The centre of each wheel on a pool robot is open, so that the clip on its axle can be reached. This part closes it and is the brand's colour accent. Depths are from the wheel trim's outer face.
- The trim has a round hole, 19.8 mm in diameter, through 1.8 mm of plastic; behind it there is room 24 mm across.
- The wheel's own face lies 5 mm deep.
- The axle, 10 mm thick, comes to within 1.4 mm of the outer face.
- Its clip, 16 mm across, lies 3.8 to 4.8 mm deep.
- The wheel has play on the axle: 0.3 mm to each side at the clip, and 0.5 mm inward.
- Nothing may touch the axle or clip, since they stand still while the wheel turns.
- It goes on by hand and comes off with a blade, repeatedly; it may not stand out more than 2 mm.
- 120,000 a year, in chlorinated water and sun.

The axle fills the middle, so the cap can only hold at the edge of the trim's hole. It is a shallow cup with a 19.6 mm neck and a bead of 20.1 mm just behind the trim. Eight slits, 1 mm wide, part the neck up to the disc, so that each tongue bends by itself as the bead passes the 19.8 mm hole. Below the bead the neck tapers to 19 mm, which leads it in.

The inside is 18 mm across or more, and 18.1 mm beside the clip, so it clears the clip by about 1 mm, more than the wheel's play, and the neck ends 0.6 mm short of the wheel's face. A 22 mm disc, 1.8 mm thick, covers the hole's edge, with a bevelled rim. It is injection moulded in coloured stock with a UV stabiliser, without which polypropylene turns brittle in the sun, and two slides form the neck above the bead; the core forms the slits.

A closed ring with a 20.4 mm bead and a 17.2 mm inside would not go on by hand. Passing the hole takes 0.3 mm on its radius, about 3% strain, which polypropylene stands again and again. But at 3% strain the plastic carries about 25 N/mm², which over a section of 5 mm² makes 125 N, and 2π × 125 = 785 N of squeeze all round; on a 16° taper, with friction of 0.2, that takes about 400 N, and the heel of a hand gives some 200 N. So the bead is only 20.1 mm and the inside 18 mm, which leaves a wall of 0.8 mm: 17 N/mm² on 3.4 mm² would ask for about 165 N. But a closed ring would still take about 545 N to pull off, even with the bead's upper face at 45°; hence the slits. Each tongue, 6.4 mm wide, bends 0.15 mm over 2 mm, which is 4.5% strain at most and takes some 10 N; polypropylene still stands that repeatedly. All eight make 80 N of squeeze, and the cap goes on with about 35 N.

To come off, the cap needs a way in for the blade and a bead that lets go. A rim flat on the trim all round would leave no gap, and an upper face 63° from the axis would all but lock the bead. So that face stands at 45°, where the slit neck lets go at about 120 N, or 60 N under one edge, and the rim has a notch in its underside, 6 mm wide and 0.5 mm high, which a slide forms. In a disc of 1.3 mm, the notch would leave a lip of only 0.2 mm at the edge; the disc of 1.8 mm leaves 0.7 mm and still stands out less than 2 mm.

The model, in CadQuery:

```python
"""Hub cap. z runs outward along the axle: the wheel trim's outer face lies at TYRE_W, its back at SPOKE_Z, the wheel's own face at DISH_Z."""

import cadquery as cq

TYRE_W = 29
DISH_Z = 24
SPOKE_Z = 27.2
CAP_R, CAP_HOLE_R = 11, 9.9


def turned(points):
    """A profile of (radius, z), turned about z."""
    return cq.Workplane("XZ").polyline(points).close().revolve(360, (0, 0), (0, 1))


neck = CAP_HOLE_R - 0.1
cap = turned([(0, TYRE_W + 1.8), (CAP_R - 0.6, TYRE_W + 1.8), (CAP_R, TYRE_W + 1.2), (CAP_R, TYRE_W), (neck, TYRE_W), (neck, SPOKE_Z), (neck + 0.25, SPOKE_Z - 0.25),
              (neck - 0.3, DISH_Z + 0.6), (neck - 0.75, DISH_Z + 0.6), (neck - 0.8, TYRE_W), (0, TYRE_W)])
# slits part the neck into eight tongues; they widen a little downward, to draw off the core
slit = (
    cq.Workplane("YZ", origin=(neck - 2, 0, 0))
    .polyline([(-0.55, DISH_Z), (0.55, DISH_Z), (0.5, TYRE_W), (-0.5, TYRE_W)])
    .close()
    .extrude(3)
)
for k in range(8):
    cap = cap.cut(slit.rotate((0, 0, 0), (0, 0, 1), 45 * k))
# a notch for a blade, 0.5 up into the rim
cap = cap.cut(cq.Workplane("XY", origin=(CAP_HOLE_R + 1, 0, TYRE_W)).box(2, 6, 1))

result = cap
```
